- Covers an open cable duct on the side of a boom, and comes off when cables are changed.
- The duct is a channel 1835 long, 122 wide outside, with walls 76 high and 1.9 thick. Duct and lid are both painted.
- Datum: one end of the duct. Both walls have 3.8 holes for 4.8 x 9.5 tapping screws at 140, 940 and 1740, 12 below the edge.
- Cables fill the duct nearly to its edge, so no lip may reach inside the walls.
- It must keep out flux dust and spatter, and stay on if the boom is jolted.
- Quantity: 12 a year.

A lid that laps over the outside of the walls sheds dust and needs no lip among the cables. I fold it from 1.9 mm DC01 as a shallow channel. It is 123.5 mm inside, which gives 1.5 mm of play. A close fit with 0.1 mm would jam: the paint on the four faces takes about 0.3 mm, and the lid and the duct may each come off the press brake 0.5 mm out, 1.3 mm in all. The screws draw the lips in to the walls.

The lips lap the walls by 23.5 mm, enough to hold the screw holes 11.5 mm from the edge. These are 5.5 mm, to pass the tapping screws freely. But a 9.5 mm screw goes through only 3.8 mm of sheet, so its end stands 5.7 mm inside the wall, where a point could pierce a cable. I therefore use flat-ended screws of the same size; they reach as far in, but have no point.

The lid's inside face stands 1.55 mm above the walls. Without that gap the duct's sharp edge would ride up on the inside radius of the fold and spread the lid. Six screws, three a side, hold the full 1835 mm; the two folds keep it straight between them.

The part in build123d (millimetres):

```python
"""Duct lid."""

import math
from build123d import *

T19 = 1.9
CLEAR = {4: 4.5, 5: 5.5, 6: 6.6, 8: 9, 10: 11, 12: 13.5, 16: 17.5, 20: 22}
DOWN = (Align.CENTER, Align.CENTER, Align.MAX)
CUT = Mode.SUBTRACT
FACING = {"+z": ((1, 0, 0), (0, 0, 1)), "-z": ((1, 0, 0), (0, 0, -1)), "-y": ((1, 0, 0), (0, -1, 0)),
          "+y": ((-1, 0, 0), (0, 1, 0)), "+x": ((0, 1, 0), (1, 0, 0)), "-x": ((0, -1, 0), (-1, 0, 0))}


def on(way, x=0, y=0, z=0, turn=0):
    """A place whose own z points that way; on upright faces its own y points up."""
    return Location(Plane((x, y, z), *FACING[way])) * Rot(0, 0, turn)


def spots(face, points):
    return [face * Pos(x, y) for x, y in points]


DUCT = (122, 76)
DUCT_Y = (-520, -2355)
DUCT_L = DUCT_Y[0] - DUCT_Y[1]
DUCT_SCREWS = [100 + 400 * k for k in range(5)]


def outline(*points):
    """A face through the points. A third number rounds that corner, or chamfers it if negative."""
    if sum(a[0] * b[1] - a[1] * b[0] for a, b in zip(points, points[1:] + points[:1])) < 0:
        points = points[::-1]
    ends, edges = [], []
    for before, here, after in zip(points[-1:] + points[:-1], points, points[1:] + points[:1]):
        corner, size = Vector(*here[:2]), here[2] if len(here) > 2 else 0
        back, ahead = ((Vector(*p[:2]) - corner).normalized() for p in (before, after))
        half = math.radians(back.get_angle(ahead)) / 2
        reach = size / math.tan(half) if size > 0 else -size
        ends.append((corner + back * reach, corner + ahead * reach))
        if size > 0:
            edges.append(Edge.make_three_point_arc(ends[-1][0], corner + (back + ahead).normalized() * (size / math.sin(half) - size), ends[-1][1]))
        elif size < 0:
            edges.append(Edge.make_line(*ends[-1]))
    edges += [Edge.make_line(a[1], b[0]) for a, b in zip(ends, ends[1:] + ends[:1]) if (a[1] - b[0]).length > 1e-5]
    face = Face(Wire.combine(edges)[0])
    return face if face.normal_at().Z > 0 else -face


def strip(points, t, r):
    """The section of bent sheet along its middle line, with the inner radius r."""
    runs = [(Vector(*b) - Vector(*a)).normalized() for a, b in zip(points, points[1:])]
    left, right = [], []
    for point, a, b in zip(points, runs[:1] + runs, runs + runs[-1:]):
        out = Vector(0, 0, 1).cross(a + b) * (t / 2 / (1 + a.dot(b)))
        turn = a.cross(b).Z
        for side, way in ((left, 1), (right, -1)):
            side.append((point[0] + way * out.X, point[1] + way * out.Y, 0 if abs(turn) < 1e-9 else r if way * turn > 0 else r + t))
    return outline(*left, *right[::-1])


def drill(face, d, depth, points=((0, 0),)):
    with Locations(*spots(face, points)):
        Cylinder(d / 2, depth, align=DOWN, mode=CUT)


y, z = (DUCT[0] + T19) / 2 + 0.75, DUCT[1] + 2.5  # 0.75 a side is room for paint and folding errors
with BuildPart() as p:
    extrude(Plane.YZ * strip([(-y, z - 26), (-y, z), (y, z), (y, z - 26)], T19, T19), DUCT_L)
    drill(on("-y", 0, -DUCT[0], DUCT[1] - 12), CLEAR[5], 2 * DUCT[0], [(x + 40, 0) for x in DUCT_SCREWS[::2]])  # for flat-ended screws, to spare the cables

result = p.part
```
